A bedside chest has a pull-out board under its top. Its two side edges need a finished strip that can stand rubbing.

- The board is plywood, 362 mm wide, 232 mm long and 15 mm thick.
- Across its front end runs a groove, 4.2 mm wide and 6 mm deep, whose ends show at the board's edges and must be hidden.
- The mahogany front piece fixed to the board is 368 mm wide; the strips should finish level with its ends.
- The case sides are 370 mm apart, and the strips may rub along them.
- The board's faces must stay flat and clear for sliding.
- Two per chest make 600 a year.

Bare plywood edges look raw and can splinter as they rub, so each edge gets a solid mahogany strip that matches the front. The widths settle its thickness: (368 - 362) / 2 = 3 mm. That leaves 1 mm to the case at each side.

The strip covers the full 232 x 15 mm edge, and so closes the end of the groove. It is glued on oversize and trimmed flush with the board, because a strip cut to exact size would leave a step on the sliding faces. Its two long outer edges are eased to a 1.5 mm radius. The upright outer corner at its rear end is drawn sharp, yet it touches the case first when the board skews, so it is broken with sandpaper before waxing. It is waxed, which lets it slide.

The part in CadQuery (millimetres):

```python
"""Slide lipping. It hides the board's core and the end of its groove, and takes the rub of the case's side."""

import cadquery as cq

BOARD = 15  # veneered plywood
LIP = 3  # lippings go on after the veneer, so that their glue lines show
EASE = 1.5  # radius of the eased edges
DRAWER_L = 250  # also the slide's length
FRONT_T = 18
SLIDE_L = DRAWER_L - FRONT_T

length = SLIDE_L

strip = (
    cq.Workplane("XY")
    .box(length, LIP, BOARD, centered=(True, False, True))
    .edges("|X and <Y")
    .fillet(EASE)
)

result = strip
```
